Design the upper plate of a quadcopter's hub, which clamps four arms from above. Datum: hub centre, x to the tail, y to the right.

The arms are 14 mm wide and lie beneath it on the diagonals. Their M3 screws come up from below at (±3.6, ±3.6) and (±20.5, ±20.5), and can only be turned from below. Four posts, threaded M3, stand beneath at (±40, ±16).

An electronics deck lies flat on top. It has 7 mm holes over the outer arm screws and a 15 mm wide opening over the inner ones. Two M3 screws at (±28.5, 0) pass up through this plate into the deck. A 16 mm strap wraps the middle.

A crash can load one outer arm screw with 1.8 kN. Make it light; we build 200 a year.

No spanner reaches the top once the deck is on, so the arm screws need captive nuts. I use self-clinching M3 nuts, pressed into eight 4.2 mm holes. They need a ductile metal plate, so it is 3 mm aluminium 6061-T6, routed, and anodised before the nuts go in. The screws pull the nuts down onto the plate. The deck's openings clear the nut bodies.

The four post screws are countersunk from above, because the deck lies over them. Each sits in an ear 8.8 mm wide, which leaves 1 mm beside the 6.72 mm head. The ends are cut away between the ears, and four triangular windows lie between the arms; both save weight where nothing is clamped.

The deck's two screws pass through plain 3.2 mm holes. The long sides draw in to 38.6 mm for the strap. How far the plate bends round an outer screw at 1.8 kN is to be tested.

The part in FreeCAD (millimetres):

```python
"""Eared plate."""

import math

import FreeCAD as App
import Part
from FreeCAD import Vector

CORNERS = {"front right": (-1, 1), "rear right": (1, 1), "rear left": (1, -1), "front left": (-1, -1)}
SIDES = (-1, 1)
M3_CLEAR = 3.2
SINK_D = 6.72                       # ISO 10642 M3 head
PRESS_NUT_HOLE = 4.2
CORNER_R = 1.2                      # smallest inside corner of a routed plate
PLATE_T = 3
CENTRE_PITCH = 7.2
BOLT_PITCH = 41
LUG_X, LUG_Y = 40, 16
DECK_SCREW_X = 28.5
HUB_WAIST = [(7.5, 19.3, 2), (17, 28.5, 3), (28.5, 28.5, 4)]
EARED_QUARTER = [*HUB_WAIST, (31.5, 20.4, 2), (44.4, 20.4, 4.2), (44.4, 11.6, 4.2), (29, 11.6, 3), (29, 5, 2), (34.5, 0, 3)]
EARED_TRIANGLE = [(13.5, 2), (24.3, 2), (24.3, 11.8)]


def outline(corners, radius=0):
    """A polygon through (x, y) or (x, y, radius), its corners rounded."""
    points = [Vector(c[0], c[1], 0) for c in corners]
    edges = []
    starts, ends = [], []
    arcs = []
    for i, (x, y, *own) in enumerate(corners):
        r = own[0] if own else radius
        p = points[i]
        back = (points[i - 1] - p).normalize()
        ahead = (points[(i + 1) % len(points)] - p).normalize()
        half_angle = back.getAngle(ahead) / 2
        setback = r / math.tan(half_angle)
        starts.append(p + back * setback)
        ends.append(p + ahead * setback)
        if r:
            middle = p + (back + ahead).normalize() * (r / math.sin(half_angle) - r)
            arcs.append(Part.Arc(starts[i], middle, ends[i]).toShape())
        else:
            arcs.append(None)
    for i, arc in enumerate(arcs):
        if arc:
            edges.append(arc)
        edges.append(Part.LineSegment(ends[i], starts[(i + 1) % len(starts)]).toShape())
    return Part.Face(Part.Wire(edges))


def both_sides(half):
    """Corners of one side, and their mirror image across the x axis."""
    return half + [(x, -y, *r) for x, y, *r in reversed(half) if y]


def both_ends(half):
    """Corners of one end, and their mirror image across the y axis."""
    return half + [(-x, y, *r) for x, y, *r in reversed(half) if x]


def four_ways(quarter):
    return both_ends(both_sides(quarter))


def square(pitch):
    return [(sx * pitch / 2, sy * pitch / 2) for sx, sy in CORNERS.values()]


def holes(points, diameter):
    """Cylinders through the whole plate."""
    return [Part.makeCylinder(diameter / 2, PLATE_T, Vector(x, y, 0)) for x, y in points]


HUB_SCREWS = square(CENTRE_PITCH) + square(BOLT_PITCH)
LUG_SCREWS = [(sx * LUG_X, sy * LUG_Y) for sx, sy in CORNERS.values()]
DECK_SCREWS = [(side * DECK_SCREW_X, 0) for side in SIDES]

plate = outline(four_ways(EARED_QUARTER)).extrude(Vector(0, 0, PLATE_T))
for sx, sy in CORNERS.values():
    triangle = outline([(sx * x, sy * y) for x, y in EARED_TRIANGLE], CORNER_R)
    plate = plate.cut(triangle.extrude(Vector(0, 0, PLATE_T)))
plate = plate.cut(holes(HUB_SCREWS, PRESS_NUT_HOLE))
plate = plate.cut(holes(DECK_SCREWS + LUG_SCREWS, M3_CLEAR))

# 90 degree countersinks: each cone is as deep as its radius
sink_r = SINK_D / 2
plate = plate.cut([Part.makeCone(0, sink_r, sink_r, Vector(x, y, PLATE_T - sink_r)) for x, y in LUG_SCREWS])

result = plate
Part.show(result)
```
